- Job: the left half of a waist belt that holds a load-carrying leg frame to its wearer. The payload itself runs through metal, not through the belt.
- Datum: wearer's mid-plane, hip joint height, middle of the hip plate; sizes outward, forward and up.
- Inside lies a tube, 40 mm high, centred 102 up. Its outer face is 223 out at the hip, 156 back at the rear, and rounds the rear corner with a 90 mm radius. The belt is glued to it. Screws in the tube's rear face set the hip width, through a row of holes from 52 to 112 out; their heads are 9.5 mm wide.
- Outside, at 225 out, a metal hip plate is screwed to the tube through a metal spacer, 70 × 36 mm, centred 102 up at the hip.
- Three rows of 25 mm webbing are sewn on, centred 81.5, 106.7 and 131.9 up.
- A 50 mm waist strap is sewn to the front, 120 up.
- The hip setting moves this half 20 mm in or out.
- The thigh rises in front, up to 120° from standing; from about 100° on, its cuff presses the belt's front aside. Outdoor use, −30 to +50 °C.
- 100 a year.

The gap between tube and hip plate is 2 mm, so the belt is 2 mm laminated nylon, cut flat and curved as it is worn. Cloth under the hip screws would creep and let them loosen. A window of 71 × 37 mm therefore lets the spacer through, and metal bears on metal.

The belt is 100 mm high, from 46 to 146, which backs all three webbing rows up to their top edge at 144.4. Round the front corner the lower edge rises by 22 mm to 68. That gives the raised thigh more room and stays just under the lowest row, whose edge is at 69. It does not clear the thigh cuff from about 100° on, so the belt's front must stay soft enough to give way.

At the back the belt stops 122 mm from the middle. That leaves the tube's width screws free at every hip setting: a head in the outermost hole, at 112, reaches 116.8. The two halves do not meet, so they can move apart or together with the setting. At the front it ends 110 mm from the middle, which leaves a straight run of 70 mm for sewing on the waist strap.

The part in FreeCAD (millimetres):

```python
"""Left belt."""

from math import asin, atan2, cos, hypot, radians, sin
import FreeCAD as App
import Part
from FreeCAD import Vector

HIP_HALF = 225  # middle of the wearer to a hip plate, as set for hips 350 wide
REAR_CORNER, FRONT_CORNER = (HIP_HALF - 92, -66), (HIP_HALF - 45, 54)
BELT_T, BELT_BOTTOM, BELT_TOP, BELT_START, BELT_END = 2, 46, 146, 122, 110
BELT_RISE, BELT_TAPER = 22, (2, 50)  # the lower edge rises round the front corner
ARM_Z = 102
SPACER_SIZE = (70, 36)


def runs(path):
    """The straight runs (from, to, heading) of a strip drawn taut round posts (x, y, radius; + turns left)."""
    found = []
    for (x0, y0, r0), (x1, y1, r1) in zip(path, path[1:]):
        a = atan2(y1 - y0, x1 - x0) - asin((r1 - r0) / hypot(x1 - x0, y1 - y0))
        found.append((Vector(x0 + r0 * sin(a), y0 - r0 * cos(a), 0), Vector(x1 + r1 * sin(a), y1 - r1 * cos(a), 0), a))
    return found


def strip(path, thickness):
    """The section of a bent strip whose middle line follows path."""
    straight = runs(path)
    sides = []
    rims = []
    for off in (thickness / 2, -thickness / 2):
        ends = [[p + Vector(-sin(a), cos(a), 0) * off for p in (start, end)] for start, end, a in straight]
        edges = []
        for k, (start, end) in enumerate(ends):
            edges.append(Part.LineSegment(start, end).toShape())
            if k + 1 < len(ends):
                x, y, radius = path[k + 1]
                a = (straight[k][2] + straight[k + 1][2]) / 2
                middle = Vector(x, y, 0) + Vector(sin(a), -cos(a), 0) * (radius - off)
                edges.append(Part.Arc(end, middle, ends[k + 1][0]).toShape())
        sides.append(edges)
        rims.append((ends[0][0], ends[-1][1]))
    first, last = [Part.LineSegment(a, b).toShape() for a, b in zip(*rims)]
    return Part.Face(Part.Wire(sides[0] + [last] + sides[1][::-1] + [first]))


def rear_post(half):
    return (*REAR_CORNER, half - REAR_CORNER[0])


def front_post(half):
    return (*FRONT_CORNER, half - FRONT_CORNER[0])


def back_of(half):
    return REAR_CORNER[1] - rear_post(half)[2]


def front_of(half):
    return FRONT_CORNER[1] + front_post(half)[2]


BELT_MID = HIP_HALF - BELT_T / 2
BELT_PATH = [(BELT_START, back_of(BELT_MID), 0), rear_post(BELT_MID), front_post(BELT_MID), (BELT_END, front_of(BELT_MID), 0)]


def make_right_belt():
    """Laminated nylon, with a window where metal bears on metal. Each half goes with its tube when the width is set."""
    section = strip(BELT_PATH, BELT_T)
    section.translate(Vector(0, 0, BELT_BOTTOM))
    belt = section.extrude(Vector(0, 0, BELT_TOP - BELT_BOTTOM))

    radius = front_post(BELT_MID)[2]
    start, end = (Vector(*FRONT_CORNER, 0) + Vector(cos(radians(a)), sin(radians(a)), 0) * radius for a in BELT_TAPER)
    chord = (end - start).Length
    along = (end - start) * (1 / chord)
    outward = along.cross(Vector(0, 0, 1))
    corners = [(0, BELT_BOTTOM), (chord, BELT_BOTTOM + BELT_RISE), (3 * chord, BELT_BOTTOM + BELT_RISE), (3 * chord, 0), (0, 0)]
    points = [start - outward * (3 * radius) + along * x + Vector(0, 0, z) for x, z in corners]
    taper = Part.Face(Part.makePolygon(points + points[:1])).extrude(outward * (4 * radius))

    width, height = SPACER_SIZE[0] + 1, SPACER_SIZE[1] + 1
    window = Part.makeBox(3 * BELT_T, width, height, Vector(HIP_HALF - 2 * BELT_T, -width / 2, ARM_Z - height / 2))
    window = window.makeFillet(4, [e for e in window.Edges if e.BoundBox.XLength > BELT_T])
    return belt.cut(taper).cut(window)


part = make_right_belt()

result = part.mirror(Vector(0, 0, 0), Vector(1, 0, 0))
Part.show(result)
```
